This pipe carries 4 to 6 m³/h of water, with grit up to 8 mm, out of a pool cleaner's soft tube.

Zero is its lower end. The first 16 mm sit in the soft tube, whose hole is 26 mm across, with a 27.2 mm pocket over the first 2.5 mm. It must hold there, yet go in and out by hand. A slit ring, 11 mm high, must end up with its lower face at 35 mm and lock the pipe lengthwise. The ring has an inner ridge at mid-height, 2 mm wide at its crest of 25.4 mm diameter, with 45 degree flanks, and slides down from the upper end.

An outer pipe then screws down over the ring, and its cone presses the ring shut. Three guides in it, of 27.1 mm bore, centre the pipe between 190 and 206 mm. Suction passes outside, through a 36 mm hole at 32 to 35 mm. End near 230 mm. Chlorinated water; 30,000 a year.

PP stands the chlorine and moulds well in a long thin tube. The pipe is 230 mm long and 26.6 mm across, which stretches the soft tube by 0.3 mm a side and leaves 0.25 mm in the guides.

One core 230 mm long would need twice the taper, so two cores meet in the middle. The bore is 23.6 mm at the ends and 21.4 mm in the middle, well over the 8 mm grit.

A bead 0.3 mm high fills the soft tube's pocket and holds the pipe. A 30 mm collar stops the slit ring at 35 mm and leaves 3 mm in the 36 mm hole for the suction. Just above it is a groove 0.6 mm deep with 45 degree flanks. The ring drops in, and the outer pipe's cone holds it shut there. With the outer pipe off, it slides out again when the owner pulls. The rest of the outside is plain, so the ring has a free run.

CAD program (CadQuery, mm):

```python
"""Inner pipe."""

import math
import cadquery as cq

DRAFT = 0.6
SLOPE = math.tan(math.radians(DRAFT))
SHELF_S = 198
SHELF_T = 3
INNER_S, INNER_L, INNER_R, INNER_WALL = 166, 230, 13.3, 1.5
INNER_BEAD_L, INNER_BEAD_H = 2.5, 0.3
INNER_COLLAR_R, INNER_COLLAR_L = 15, 2  # the slit ring stops on it
INNER_GROOVE_W, INNER_GROOVE_H = 2, 0.6  # floor and depth of the one groove that the ring's ridge drops into
WEDGE_L = 11


def section(points, base=0):
    """Half section of a round piece from (radius, station) corners; the piece's origin lies at station base."""
    return cq.Workplane("XZ").polyline([(r, s - base) for r, s in points]).close()


def collet_groove(mouth_r):
    """Corners of the inner pipe's groove, whose 45 degree flanks let the slit ring go once the outer pipe is off."""
    middle, half = SHELF_S + SHELF_T + WEDGE_L / 2, INNER_GROOVE_W / 2
    mouth = half + mouth_r - INNER_R + INNER_GROOVE_H
    return [(mouth_r, middle - mouth), (INNER_R - INNER_GROOVE_H, middle - half), (INNER_R - INNER_GROOVE_H, middle + half), (mouth_r, middle + mouth)]


end, middle, bore, collar = INNER_S + INNER_L, INNER_S + INNER_L / 2, INNER_R - INNER_WALL, SHELF_S + SHELF_T
pipe = section([(bore, INNER_S), (INNER_R - 0.5, INNER_S), (INNER_R + INNER_BEAD_H, INNER_S + 1.5), (INNER_R + INNER_BEAD_H, INNER_S + INNER_BEAD_L), (INNER_R, INNER_S + INNER_BEAD_L + 0.5),
                (INNER_R, collar - INNER_COLLAR_L - 1), (INNER_COLLAR_R, collar - INNER_COLLAR_L + 0.7), (INNER_COLLAR_R, collar), (INNER_R, collar), *collet_groove(INNER_R),
                (INNER_R, end - 2), (INNER_R - 0.7, end), (bore, end), (bore - INNER_L / 2 * SLOPE * 0.9, middle)], INNER_S).revolve(360, (0, 0, 0), (0, 1, 0))

result = pipe
```
